A racing drone's forward camera must be tilted by hand and stay where it is set. The camera is 26 mm wide, weighs 12 g and has an M2 threaded pivot in each side; its case sweeps a 13.5 mm radius about that axis, between a floor plate and a ceiling 30 mm above it. M2 screws, 5 mm long, come up through the 3 mm floor at 6 mm either side of the centreline, 2.5 mm behind the pivot axis, and must not reach the camera; in a 9 g turn the camera's weight twists about the pivot with 6 N mm, and 500 craft are built a year.

A U from one strip holds both pivots and needs no joints. It is laser-cut from 2 mm 5052-H32, which bends to a 2 mm inside radius, then tapped and anodised black.

The pivot stands 16.05 mm above the floor. Less the 2 mm web, that leaves the swinging case about 0.5 mm below, and nearly as much under the ceiling.

The ears are 11 mm wide, rounded about 2.2 mm pivot holes, and stand 26 mm apart inside. After bending they may spring open a little. The pivot screws draw them in against the camera, and that friction holds the tilt.

The floor screws thread straight into the web, which gives one diameter of thread. With 3 mm of floor and 2 mm of web, a 5 mm screw ends flush and cannot touch the case.

The part in CadQuery (millimetres):

```python
"""Camera bracket."""

import cadquery as cq

M2 = 2
M2_CLOSE = 2.2
BUTTON_H = 1.65
BOTTOM_T = 3
BOTTOM_Z = BUTTON_H
ARM_Z = BOTTOM_Z + BOTTOM_T
PIVOT_Y = -35
PIVOT_Z = 20.7
CAMERA_W = 26
BRACKET_W = 11  # U bracket on the bottom plate
BRACKET_T, BRACKET_BEND_R = 2, 2  # one diameter of thread for its M2 screws
EAR_X = CAMERA_W / 2  # the ears leave the mandrel up to 0.3 open and the pivot screws draw them in; drawn as clamped
BRACKET_SCREW_X, BRACKET_SCREW_Y = 6, -32.5
BRACKET_SCREWS = [(side * BRACKET_SCREW_X, BRACKET_SCREW_Y) for side in (-1, 1)]

inner, outer = EAR_X, EAR_X + BRACKET_T
pivot = PIVOT_Z - ARM_Z
inside = (
    cq.Workplane("XY", origin=(0, 0, BRACKET_T))
    .box(2 * inner, 2 * BRACKET_W, 2 * pivot, centered=(True, True, False))
    .edges("|Y")
    .edges("<Z")
    .fillet(BRACKET_BEND_R)
)
# round ears with the pivot holes
ears = (
    cq.Workplane("YZ")
    .moveTo(-BRACKET_W / 2, 0)
    .lineTo(BRACKET_W / 2, 0)
    .lineTo(BRACKET_W / 2, pivot)
    .threePointArc((0, pivot + BRACKET_W / 2), (-BRACKET_W / 2, pivot))
    .close()
    .moveTo(0, pivot)
    .circle(M2_CLOSE / 2)
    .extrude(outer, both=True)
)
screws = (
    cq.Workplane("XY")
    .pushPoints([(x, y - PIVOT_Y) for x, y in BRACKET_SCREWS])
    .circle(M2 / 2)
    .extrude(2 * BRACKET_T)
)
bracket = (
    cq.Workplane("XY")
    .box(2 * outer, BRACKET_W, pivot + BRACKET_W, centered=(True, True, False))
    .edges("|Y")
    .edges("<Z")
    .fillet(BRACKET_BEND_R + BRACKET_T)
    .cut(inside)
    .intersect(ears)
    .cut(screws)
)

result = bracket
```
